Needed: the liquid tank of a spraying drone, 20,000 a year, for 20 litres of crop chemicals. It lifts out upward for cleaning.

Datum: the ground under the aircraft's centre, x left, y aft, z up, in mm.

- It hangs through a frame opening, x = ±145 (±138 in the corners), y = −135 to 75, at about z = 510.
- Saddles at x = ±157.5 carry it on two flats that meet at y = −48, z = 554 and rise 1 in 10 both ways.
- Across that line each saddle has a pocket, about 24 by 30 at its floor near z = 533, to hold the tank in place. At z = 544 it runs from y = −73 to −39 and out to x = ±173; toward the middle it is open. The tip of an M5 screw at y = −56, z = 548.3 reaches in to x = ±164 and must lock it down.
- Filler cap: 108 mm thread, pitch 3, centred near (106, −48, 703), leaning 10° outward.
- Outlet: a 32.5 mm hole at (0, −31, 285), in a flat that faces down and 29° aft.
- A 16 mm hole for a level probe, low in front.

Hung wholly below the opening, twenty litres would need a depth of 0.020 / (0.29 × 0.21) = 0.33 m and leave less than 200 mm to the ground, so the tank has a narrow belly and a wide top. The belly is 276 mm across and passes the 290 mm opening with 7 mm a side. The top spreads to 388 mm, and the shoulders where it widens lie on the saddles. Together they hold about 21 L to the filler's lip.

HDPE resists the chemicals, and blow moulding makes the hollow in one piece, with no seam to weld. Walls are 2.5 mm. I round the main corners to 12 mm, because a parison thins most where it stretches into a sharp corner.

A hollow keel under each shoulder drops into the saddle's pocket. It is cut back to a step at z = 545.5, just below the lock screw's tip, so the tank can't lift. The neck and its thread are blown with the body, leaving 103 mm clear. Outlet and probe holes are drilled afterwards. The sump's front corner lies lower than the outlet, so a little liquid stays behind.

The model, in build123d:

```python
"""Tank."""

from collections import namedtuple
from math import radians, tan
from build123d import *

CUT = Mode.SUBTRACT
SIDES = (1, -1)  # the aircraft's left (+x), then its right
DRAFT = 1
TANK_R, TANK_WALL, TANK_SEAM, SHOULDER_Z, SHOULDER_RISE = 12, 2.5, -48, 566, 0.1
TANK_PLAN = [(92, -118), (180, -98), (182, TANK_SEAM), (179, 28), (150, 58)]
TANK_TOP = [(90, -117, 652), (179, -93, 654), (181, TANK_SEAM, 658), (178, 28, 652), (148, 56, 652),
            (116, -84, 682), (124, TANK_SEAM, 686), (116, 34, 683)]
SUMP = [(58, -98, 262), (85, 45, 341), (66, -116, 322), (116, TANK_SEAM, 295)]
TANK_BELLY = [*SUMP, (121, -106, 322), (126, TANK_SEAM, 322), (125, -24, 330), (90, 53, 380), (66, -116, 470),
              (66, -112, 590), (121, -100, 590), (121, -108, 470), (126, TANK_SEAM, 590), (125, -14, 590), (100, 53, 590)]
TANK_GROOVE = [(8, -133, 270), (8, -133, 440), (30, -146, 250), (30, -146, 460)]
FILLER_TILT = 10
FILLER = Pos(106, TANK_SEAM, 703) * Rot(0, FILLER_TILT, 0)
NECK_D = 108
NECK_H = 24
LEVEL_AT = (46, -114, 274)
LEVEL_HOLE = 16
KEEL_R, KEEL = 8, [(x + out, y, z) for x in (108, 164) for out, y, z in ((0, TANK_SEAM, 543.5), (-0.5, -64, 544), (4, -43, 575), (4.2, TANK_SEAM, 575), (3.5, -70, 575))]
KEEL_STEP = (162, 545.5)
PUMP_NEAR = (0, -12, 250)
OUTLET_D = 32


def sided(point, side):
    return Vector(side * point[0], *point[1:])


def both(points):
    """The points of the left side, and their mirror images."""
    return [(s * p[0], *p[1:]) for s in SIDES for p in points]


def facing(point, direction, across=None):
    """A place at point whose z is direction, and whose x lies nearest to across."""
    z = Vector(direction).normalized()
    x = Vector(across or ((1, 0, 0) if abs(z.X) < 0.9 else (0, 1, 0)))
    return Plane(point, x - z * x.dot(z), z).location


def facet(corners, radius, near, outward):
    """The place nearest to near on the flat that three rounded corners span."""
    a, b, c = map(Vector, corners)
    normal = (b - a).cross(c - a).normalized()
    normal *= 1 if normal.dot(Vector(outward)) > 0 else -1
    return facing(Vector(near) + normal * ((a - Vector(near)).dot(normal) + radius), normal)


OUTLET = facet([*both(SUMP[:1]), SUMP[1]], TANK_R, PUMP_NEAR, (0, 0, -1))
LEVEL = facet([*both(SUMP[:1]), SUMP[2]], TANK_R, LEVEL_AT, (0, -1, 0))


def slope(length, angle=DRAFT):
    return length * tan(radians(angle))


def turned(profile, at=Location()):
    """A profile of (r, z) revolved about z; a third number rounds that corner."""
    with BuildPart() as feature:
        with BuildSketch(Plane.XZ) as section:
            Polygon(*[p[:2] for p in profile], align=None)
            for r, z, radius in (p for p in profile if len(p) == 3):
                fillet(section.vertices().sort_by_distance((r, z, 0))[0], radius)
        revolve(axis=Axis.Z)
    return at * feature.part


def oblong(length, width, x=0, y=0):
    return [(x + sx * length / 2, y + sy * width / 2) for sx, sy in ((-1, -1), (1, -1), (1, 1), (-1, 1))]


def moved_in(corners, amounts):
    """The outline with each side, from corner k to the next, moved inward by its amount."""
    points = [Vector(*p) for p in corners]
    following = points[1:] + points[:1]
    turn = 1 if sum(a.cross(b).Z for a, b in zip(points, following)) > 0 else -1
    normals = [Vector(0, 0, turn).cross(b - a).normalized() for a, b in zip(points, following)]
    result = []
    for k, p in enumerate(points):
        m, n, a, b = normals[k - 1], normals[k], amounts[k - 1], amounts[k]
        result.append((p.X + (a * n.Y - b * m.Y) / m.cross(n).Z, p.Y + (b * m.X - a * n.X) / m.cross(n).Z))
    return result


def edges_at(body, z):
    """The edges that lie wholly at that level."""
    return body.edges().filter_by(lambda edge: all(abs((edge @ k).Z - z) < 0.001 for k in (0, 0.4, 1)))


def pad(corners, z0, z1, radius=0, draft=DRAFT, inset=0, at=Location(), shift=(0, 0), cove=0):
    """An outline with round corners, drawn from z0 to z1 with draft; draft and inset may be given side by side; cove rounds the edge at z1."""
    drafts, insets = ([v] * len(corners) if not isinstance(v, list) else v for v in (draft, inset))
    with BuildPart() as feature:
        for z, offset_by in ((z0, (0, 0)), (z1, shift)):
            with BuildSketch(Plane((*offset_by, z))) as section:
                Polygon(*moved_in(corners, [i + slope(abs(z - z0), d) for i, d in zip(insets, drafts)]), align=None)
                if radius:
                    fillet(section.vertices(), radius)
        loft(ruled=True)
        if cove:
            fillet(edges_at(feature, z1), cove)
    return at * feature.part


def pebble(centres, radius):
    """The faceted body with round edges that balls of that radius span."""
    with BuildPart() as feature:
        ConvexPolyhedron([tuple(p) for p in centres])
        offset(amount=radius, kind=Kind.ARC)
    return feature.part


Drilling = namedtuple("Drilling", "place d depth tap tap_depth ream pitch", defaults=(0, 0, 0, 0))


def bores(holes):
    """What the drills, taps and reamers take away."""
    cuts = []
    for hole in holes:
        r = (hole.ream or hole.d) / 2
        mouth = [(hole.tap / 2, 1), (hole.tap / 2, -hole.tap_depth), (r, -hole.tap_depth)] if hole.tap else [(r, 1)]
        cuts.append(turned([(0, 1), *mouth, (r, -hole.depth), (0, -hole.depth - 0.3 * hole.d)], hole.place))
    return cuts


def shoulder_z(y):
    return SHOULDER_Z + SHOULDER_RISE * abs(y - TANK_SEAM)


def tank_body(wall):
    r = NECK_D / 2 - wall
    with BuildPart() as body:
        add(pebble(both([*[(x, y, shoulder_z(y)) for x, y in TANK_PLAN], *TANK_TOP]), TANK_R - wall))
        add(pebble(both(TANK_BELLY), TANK_R - wall))
        fillet(body.edges(Select.NEW), 2 + wall)
        for s in SIDES:
            with BuildPart() as keel:
                add(pebble([sided(p, s) for p in KEEL], KEEL_R - wall))
                add(pad(oblong(30, 60, s * (KEEL_STEP[0] + 15), KEEL_STEP[1] + 30), 20, 100, 2 + wall, 0, -wall, Plane.XZ.location), mode=CUT)
                fillet(keel.edges(Select.NEW), 4.2 - wall)
            fillet(body.edges(Select.NEW), 1.5 + wall)
        add(pebble(both(TANK_GROOVE), TANK_R + wall), mode=CUT)
        add(turned([(0, -60), (r + 4, -60), (r + 5, -2 - 0.4 * wall, 4 - wall), (r, 3 - 0.4 * wall, 2 + wall), (r, NECK_H + wall), (0, NECK_H + wall)], FILLER))
        fillet(body.edges(Select.NEW), 1 + wall)
    return body.part


TANK_HOLES = [Drilling(OUTLET, OUTLET_D + 0.5, TANK_WALL + 2), Drilling(LEVEL, LEVEL_HOLE, TANK_WALL + 2)]
machined = True

with BuildPart() as tank:
    add(tank_body(0))
    add(tank_body(TANK_WALL), mode=CUT)
    if machined:
        add(bores(TANK_HOLES), mode=CUT)

result = tank.part
```
